- Hangs a robot's elbow from the turning spindle of its upper arm.
- Datum: the centre of the spindle's lower end face.
- Spindle: 28 mm across, with a 10.2 mm bore. M5 threads on an 18 mm circle at 45 degrees; two 4 mm dowels, 19 mm apart fore and aft, stand out by 6 mm.
- Two elbow side plates hang with their inner faces 26 mm apart. Each has holes for M5 screws, 18 mm ahead of and behind the axis and 9 mm below the datum.
- The elbow servo's top lies 17 mm below the datum.
- Loads: 24 N m peak twist about the spindle, and 14 N m of bending with the arm level.
- Indoors; 60 a year.

Only 17 mm separate spindle and servo, and screws have to cross that space in two directions. A solid block of 6061-T6 does it, milled to 50 x 26 x 16 mm, which leaves 1 mm above the servo. Its 26 mm width sets the side plates apart and is held closely, because both plates carry one elbow axis.

A 10 mm spigot, 2 mm high, finds the spindle's bore. The dowels take the twist: 24 / 0.019 = 1.26 kN each, or 53 MPa on 6 mm of hole wall. Their holes have 0.05 mm of play, so the joint comes apart by hand. Four M5 screws come up from below with sunk heads and hold the bending.

The side plates' threads run right through the width, 18 mm off the axis, and so miss the dowel holes and screw heads.

The model, in CadQuery:

```python
"""Elbow bridge."""

import cadquery as cq

CLEAR = {2: 2.4, 2.5: 2.9, 3: 3.4, 4: 4.5, 5: 5.5, 6: 6.6}
SINK = {3: 6, 4: 7.6, 5: 9.5, 6: 11}  # counterbores for cap heads
DOWEL, DOWEL_L = 4, 12
DOWEL_SLIP = DOWEL + 0.05
DOWEL_DEPTH = DOWEL_L / 2 + 1

SERVO_L = 50
SERVO_T = 26
SPINDLE_BORE, SPIGOT_H = 10.2, 2
HUB_CIRCLE = 18
SPINDLE_DOWELS = [(19 / 2, 0), (-19 / 2, 0)]  # they carry the servo's peak torque
ELBOW_TOP = 44
BRIDGE_T = 16
BRIDGE_SCREWS = [(x, ELBOW_TOP - BRIDGE_T / 2 - 1) for x in (-18, 18)]

bridge = cq.Workplane("XY").rect(SERVO_L, SERVO_T).extrude(-BRIDGE_T)

# Spigot, dowel holes and screw holes for a spindle that stands on z = 0.
bridge = (
    bridge.faces(">Z").workplane(origin=(0, 0, 0))
    .circle(SPINDLE_BORE / 2 - 0.1).extrude(SPIGOT_H)
)

# Blind dowel holes; the drill goes a little further than the reamer.
for d, depth in ((DOWEL_SLIP, DOWEL_DEPTH), (DOWEL - 0.2, DOWEL_DEPTH + 0.6)):
    bridge = (
        bridge.faces(">Z").workplane(offset=-SPIGOT_H, origin=(0, 0, 0))
        .pushPoints(SPINDLE_DOWELS).hole(d, depth)
    )

bridge = (
    bridge.faces("<Z").workplane(origin=(0, 0, 0))
    .polarArray(HUB_CIRCLE / 2, 45, 360, 4)
    .cboreHole(CLEAR[5], SINK[5], BRIDGE_T - 10, BRIDGE_T)
)

bridge = (
    bridge.faces(">Y").workplane(origin=(0, 0, 0))
    .pushPoints([(x, z - ELBOW_TOP) for x, z in BRIDGE_SCREWS])
    .hole(5, SERVO_T)
)

result = bridge
```
